- Long side of a floor frame, 3,048 mm long, that carries a sheet router. Two per machine, 4,000 a year.
- Five cross timbers, 38 mm wide and 89 mm high, butt against its inner face: one at mid-length, the others 752.5 and 1,505 mm to each side. Each is held by two 5 x 80 mm wood screws.
- Plates 15 mm thick lie above and below every joint, held by 4 x 35 mm wood screws on the rail's centreline (on top at 1,457 mm by 4 x 40 mm ones, which also pass a 4 mm foot). From mid-length these stand at 50, 702.5, 802.5, 1,387 and 1,457 mm, to both sides.
- Worst load: two people carry the 70 kg machine by its ends, so each rail bears half.
- Unheated garage; assembled with a hand-held driver.

Carrying decides the section. Half of 70 kg spread over 3.05 m bends the rail with 343 N x 3.05 / 8 = 131 N m. Pine of 38 x 89 mm stood on edge sees 131,000 / 50,200 = 2.6 MPa. Laid flat, the same timber would be 5.5 times less stiff. On edge it also matches the cross timbers' height, so the plates lie flush on both.

It is sawn to length and drilled in a jig, so the buyer measures nothing. Ten 5.2 mm holes go through from the outer face, 15 mm above and below the middle, with countersinks for the heads. An 80 mm screw then leaves 42 mm in the cross timber.

Each narrow face has ten 2.7 mm pilots, 24 mm deep. The plate screws enter by 20 or 21 mm and don't bottom. The nearest pilot is 48 mm along from a joint's middle, so the two sets of screws never meet.

CAD program (FreeCAD, mm):

```python
"""Rail."""

import FreeCAD as App
import Part
from FreeCAD import Vector

FRAME_L = 3048
TIMBER_W = 38
TIMBER_H = 89
MEMBER_PITCH = (FRAME_L - TIMBER_W) / 4
TEE_ALONG = 50
CORNER_NEAR = 48
CORNER_FAR = 118
END_SCREW_Z = 15  # above and below the timber's middle
PILOT = 2.7
PILOT_DEPTH = 24
END_CLEAR = 5.2
END_SINK = 10


def countersunk(hole, head, length, face, direction):
    """A hole with a 90 degree countersink at the face."""
    sink = (head - hole) / 2
    cone = Part.makeCone(head / 2, hole / 2, sink, face, direction)
    shank = Part.makeCylinder(hole / 2, length - sink, face + direction * sink, direction)
    return cone.fuse(shank)


def rail_pilots():
    """Where the gussets' screws enter a rail, along it."""
    tees = [k * MEMBER_PITCH + side * TEE_ALONG for k in (-1, 0, 1) for side in (-1, 1)]
    return tees + [side * (2 * MEMBER_PITCH - s) for side in (-1, 1) for s in (CORNER_NEAR, CORNER_FAR)]


def rail_end_screws():
    return [(k * MEMBER_PITCH, side * END_SCREW_Z) for k in range(-2, 3) for side in (-1, 1)]


rail = Part.makeBox(TIMBER_W, FRAME_L, TIMBER_H, Vector(-TIMBER_W / 2, -FRAME_L / 2, -TIMBER_H / 2))
holes = []
for face in (-1, 1):
    for y in rail_pilots():
        holes.append(Part.makeCylinder(PILOT / 2, PILOT_DEPTH, Vector(0, y, face * TIMBER_H / 2), Vector(0, 0, -face)))
for y, z in rail_end_screws():
    holes.append(countersunk(END_CLEAR, END_SINK, TIMBER_W, Vector(TIMBER_W / 2, y, z), Vector(-1, 0, 0)))

result = rail.cut(holes).removeSplitter()
Part.show(result)
```
